A robot joint's electronics need a removable cover that keeps out splashes to IP54 and takes knocks from people working beside it. Measured along the joint's axis from its output face, the 96 mm round housing ends in a slanted rim, which crosses the axis at 97.2 mm and rises at 20° towards 0°. On the rim lies a foam gasket 3 mm thick that seals when squeezed to 2 mm. Three threaded M3 posts, hexagons 5 mm across flats, end at 117.5 mm, on a 40 mm radius at 0°, 108° and 252°; their screws have heads 5.5 mm across. The circuit board's leads reach up to about 125 mm. Each year 1,000 covers are needed, and fitters take them off for service.

At 1,000 a year a mould pays, and PC-ABS takes knocks without denting. The wall is 2.5 mm with 1° of draft, and the crown is arched to 128.5 mm, which clears the leads.

The cover stops on the three posts, not on the foam. An inner ledge then stands 2 mm above the housing's rim and squeezes the gasket by a third, as long as the screws are turned to no more than 0.3 N m. That is about 500 N each, or 40 N/mm² on the 12.6 mm² of a post's end; the 1.2 N m that a steel M3 screw stands would crush the plastic.

Below the ledge a skirt overlaps the housing with 0.7 mm of play at the middle of the slant and sheds water past the joint. The draft makes that 0.4 mm at the high side, at 0°, and 1.0 mm at the low side. The 96.8 mm drum would leave no material there, so a rim 100.4 mm across gives the skirt 1.5 mm.

Each screw sits in a pocket 7 mm wide, open to the side and tapered by 2° for the mould, with a 2.5 mm floor on the post. The 3.4 mm screw holes lie inside the gasket, and bare heads don't seal them for long: once the plastic has crept under them, water in a pocket can seep through, and IP54 is lost. So under each head goes a sealing washer, a steel ring lined with rubber, 1 mm thick and at most 6.4 mm across. The ring carries the screw's force, and the rubber follows the creep. A screw can lie 0.2 mm off the middle of its hole; a 6.6 mm pocket would leave the washer only 0.1 mm each side, and 7 mm leaves it 0.3 mm. An M3 screw 6 mm long still reaches 2.5 mm into its post, five turns of thread, which is ample for 500 N.

CAD program (CadQuery, mm):

```python
"""Large cap."""

import math
import cadquery as cq

CLEAR = {2: 2.4, 2.5: 2.9, 3: 3.4, 8: 9}
GEAR_AT = 4
SPRING_GAP = 0.8
FLOAT = 0.3
PLATE_LIP = 0.9
ENCODER_ROOM = 9
HEAT_FLOOR = 3
POST = 5
CAP_WALL, CAP_DRAFT, CAP_EDGE, CAP_PLAY = 2.5, 1, 5, 0.7
CAP_RIM = 5.5
CAP_LEDGE = 3.8
CAP_NOTCH = 7  # takes a sealing washer, 6.4 across and 1 thick, under each screw's head


class Drive:
    """One size of joint. The first three rows place what shows from outside."""
    d, front, back = 96, 60, 68.5  # body; joint face and crown from where the axes cross
    seam, slant, cap_d, rim_d, arch = 35.5, 20, 96.8, 100.4, 5  # cap
    post_radius, post_angles = 40, (0, 108, 252)
    spline_width, race_width, hat = 7.5, 15.5, 3
    stack, end_turns = 24, 5
    bearing_width, seal_width = 7, 4
    brake_height = 15

    r = d / 2
    race_at = GEAR_AT + spline_width
    gear_seat = race_at + race_width + hat
    front_bearing = gear_seat + seal_width + 0.5
    web_end = front_bearing + bearing_width
    stack_at = web_end + 0.5 + end_turns
    plate_at = stack_at + stack + end_turns + 0.5
    rear_bearing = plate_at + PLATE_LIP + FLOAT
    brake_at = rear_bearing + bearing_width + SPRING_GAP
    brake_top = brake_at + brake_height
    heat_at = brake_top + ENCODER_ROOM
    post_at = heat_at + HEAT_FLOOR
    boss_at = post_at + POST
    crown = front + back


def sin(degrees):
    return math.sin(math.radians(degrees))


def cos(degrees):
    return math.cos(math.radians(degrees))


def tan(degrees):
    return math.tan(math.radians(degrees))


def ring(radius, angles):
    """Points on a circle about z."""
    return [(radius * cos(a), radius * sin(a)) for a in angles]


def slant(s, above=0):
    """The plane of the cap's lower edge, or one that lies so much nearer to the crown."""
    return cq.Plane(
        origin=(0, 0, s.front + s.seam + above),
        xDir=(cos(s.slant), 0, sin(s.slant)),
        normal=(-sin(s.slant), 0, cos(s.slant)),
    )


def above_slant(s, above=0):
    """A block that fills everything on the crown's side of the slanted plane."""
    return cq.Workplane(slant(s, above)).rect(2 * s.d, 2 * s.d).extrude(s.d)


def drafted(s, radius):
    """A cone about the axis that has this radius at the middle of the cap's seam."""
    seam, low, high = s.front + s.seam, s.front, s.crown + 2
    return (
        cq.Workplane("XZ")
        .polyline([
            (0, low),
            (radius + (seam - low) * tan(CAP_DRAFT), low),
            (radius - (high - seam) * tan(CAP_DRAFT), high),
            (0, high),
        ])
        .close()
        .revolve(360, (0, 0), (0, 1))
    )


def cap_dome(s, inset):
    """The cap's drum with its arched crown, or the room that lies so far inside it."""
    arch = s.r ** 2 / (2 * s.arch)
    crown = (
        cq.Workplane("YZ", origin=(-s.d, 0, s.crown - arch))
        .circle(arch - inset)
        .extrude(2 * s.d)
    )
    return (
        drafted(s, s.cap_d / 2 - inset)
        .intersect(crown)
        .faces(">Z").edges().fillet(CAP_EDGE - inset)
    )


def screw_pocket(s, width, floor):
    """A pocket from a cap screw out through the cap's edge, with draft."""
    return (
        cq.Workplane("XY", origin=(s.post_radius + 8, 0, floor))
        .slot2D(16 + width, width)
        .extrude(s.crown + 1 - floor, taper=-2)
    )


def cap_outside(s):
    rim = (
        drafted(s, s.rim_d / 2)
        .cut(above_slant(s, CAP_RIM))
        .faces(">Z").edges().fillet((s.rim_d - s.cap_d) * 0.4)
    )
    outside = cap_dome(s, 0).union(rim).intersect(above_slant(s))
    pocket = screw_pocket(s, CAP_NOTCH, s.boss_at + CAP_WALL)
    for a in s.post_angles:
        outside = outside.cut(pocket.rotate((0, 0, 0), (0, 0, 1), a))
    return outside


def cap_inside(s):
    room = (
        drafted(s, s.r + CAP_PLAY)
        .cut(above_slant(s, CAP_LEDGE))
        .union(cap_dome(s, CAP_WALL))
    )
    pocket = screw_pocket(s, CAP_NOTCH + 3, s.boss_at)
    for a in s.post_angles:
        room = room.cut(pocket.rotate((0, 0, 0), (0, 0, 1), a))
    return room


s = Drive

holes = (
    cq.Workplane("XY", origin=(0, 0, s.boss_at + CAP_WALL + 1))
    .pushPoints(ring(s.post_radius, s.post_angles))
    .circle(CLEAR[3] / 2)
    .extrude(-(CAP_WALL + 2))
)

result = cap_outside(s).cut(cap_inside(s)).cut(holes)
```
